The left finger's middle joint is closed by a tendon and needs a spring to open it. The joint bends from 0 to 100 degrees. It should not start to close below 12 N of pull, which acts on 5.5 mm with a fifth lost to friction. Fully bent, the spring may take at most 130 N mm.

It sits round a hub 11.5 mm across, in a pocket of 8 mm radius and 8 mm length along the pivot. One end bears in a slot in the fixed fork, 16.8 mm long and slanted 35 degrees; the other in a slit in the moving link, 11.4 mm long. Both slots run tangent to the coil, and assembly winds the spring as it is pushed home. Draw it as it stands with the joint bent by 33 degrees. Dry rooms, frequent cycles, 20 a year.

Starting at 12 N takes 12 × 0.8 × 5.5 = 53 N mm with the joint open, and the limit when bent is 130. So the spring must be soft and well preloaded: a torsion coil of 1 mm music wire, 14 mm mean diameter, with six turns and a part turn between the legs.

It gives about 0.62 N mm a degree. Wound 90 degrees in the open joint it holds 56 N mm, and at 190 degrees 118. The wire then sees 32 × 118 / π = 1,200 MPa, a little over half its strength.

The coil is 15 mm outside in a pocket of 16. Its 13 mm inside leaves room over the hub to shrink as it winds. Close wound, it stays under 7.5 mm long with the joint fully bent.

The straight legs are tangent to the coil, 16 and 11 mm long, to fit their slots.

The part in CadQuery (millimetres):

```python
"""Left middle spring."""

import cadquery as cq

POSE = {"left": (2.5, 33, 3), "right": (-1, 98, 32)}  # degrees inward from straight
MIDDLE_SPRING = dict(wire=1, r=7, turns=6, slant=35, fixed=16, moving=11)
COIL_GAP = 0.01


def spring_wrap(spring, angle):
    """Degrees of coil in a return spring when its joint stands at that angle."""
    return 360 * spring["turns"] + spring["slant"] + angle


def coil_pitch(spring):
    """The springs are close wound."""
    return spring["wire"] + COIL_GAP


def coil_length(spring, angle):
    return coil_pitch(spring) * spring_wrap(spring, angle) / 360


def spring_legs(spring, angle):
    """The tips of a spring's fixed and moving leg."""
    turn = cq.Location((0, 0, 0), (0, 0, 1), spring_wrap(spring, angle))
    moving = turn * cq.Location((spring["r"], spring["moving"], coil_length(spring, angle)))
    return cq.Vector(spring["r"], -spring["fixed"], 0), cq.Vector(*moving.toTuple()[0])


side = "left"
k = 1

spring = MIDDLE_SPRING
angle = POSE[side][k]
coil = cq.Wire.makeHelix(coil_pitch(spring), coil_length(spring, angle), spring["r"])
part = (
    cq.Workplane(cq.Plane(origin=(spring["r"], 0, 0), xDir=(1, 0, 0), normal=coil.tangentAt(0)))
    .circle(spring["wire"] / 2)
    .sweep(cq.Workplane(obj=coil), isFrenet=True)
)

ends = part.faces("<Z").val(), part.faces(">Z").val()
for end, tip in zip(ends, spring_legs(spring, angle)):
    leg = cq.Solid.extrudeLinear(end, tip - end.Center())
    part = part.union(cq.Workplane(obj=leg))

result = part
```
